Two saddles hold the motor tubes of a swimming robot's fin like shelves on a wall, and this part joins their free ends so that neither moves up or down alone. The saddles' end faces are 12 mm wide and 56 mm high, 68 mm apart between centres, each with M4 threads on its centreline at mid height and 20 mm above and below; at mid height the feet of a plastic fairing, 14 mm wide and 28 mm high, also bear on this part, and their screws pass through it. A crank at its 12 N m peak puts 120 N on the end of its 100 mm arm; both cranks stand beyond the saddles and may push opposite ways, so up to 300 N may have to cross from one saddle to the other, reversing with every beat, in sea water; ten a year.

The load to carry is 300 N up or down over a 68 mm gap. A flat plate across both end faces does this in its own plane, so it can be thin: 4 mm aluminium 6061-T6, milled and anodised. It is 80 × 56 mm and covers both faces.

Three triangular windows take out the metal that does little and leave two diagonals between a top and a bottom chord. The diagonals are at least 6.3 mm wide. If one carried everything, it would see 336 N / 25 mm² = 13 MPa, low enough for years of reversals. The corners have a 3.5 mm radius, which the cutter needs and which spreads the stress.

Over each saddle a 14 mm strip stays solid, so no window lies under the fairing's feet. Six 4.5 mm holes match the M4 threads.

The model, in CadQuery:

```python
"""Cage truss. x is counted along the robot, so the saddles' centres lie at 430 and 498; y = 0 is their mid height. The face at z = 4 bears on the saddles, and the fairing's feet stand on z = 0."""

import cadquery as cq

SADDLE_X = (430, 498)
SADDLE_T = 12
CAGE_Z = 28
CAGE_SCREW_Z = 20
TRUSS_T = 4
CLEAR = {3: 3.4, 4: 4.5, 5: 5.5, 6: 6.6}

CAGE_SCREWS = [(x, z) for x in SADDLE_X for z in (-CAGE_SCREW_Z, CAGE_SCREW_Z)]
FAIRING_SCREWS = [(x, 0) for x in SADDLE_X]

a, b, z = SADDLE_X[0] + 8, SADDLE_X[1] - 8, CAGE_Z - 7
middle = (a + b) / 2

truss = (
    cq.Workplane("XY")
    .center(middle, 0)
    .rect(SADDLE_X[1] - SADDLE_X[0] + SADDLE_T, 2 * CAGE_Z)
    .extrude(TRUSS_T)
    .edges("|Z")
    .fillet(3)
)

for corners in (
    [(a, -z), (middle - 8, -z), (a, z - 6)],
    [(b, -z), (middle + 8, -z), (b, z - 6)],
    [(a + 4, z), (middle, 3 - z), (b - 4, z)],
):
    window = cq.Workplane("XY").polyline(corners).close().extrude(TRUSS_T).edges("|Z").fillet(3.5)
    truss = truss.cut(window)

truss = (
    truss.faces(">Z")
    .workplane(origin=(0, 0, TRUSS_T))
    .pushPoints(CAGE_SCREWS + FAIRING_SCREWS)
    .hole(CLEAR[4])
)

result = truss
```
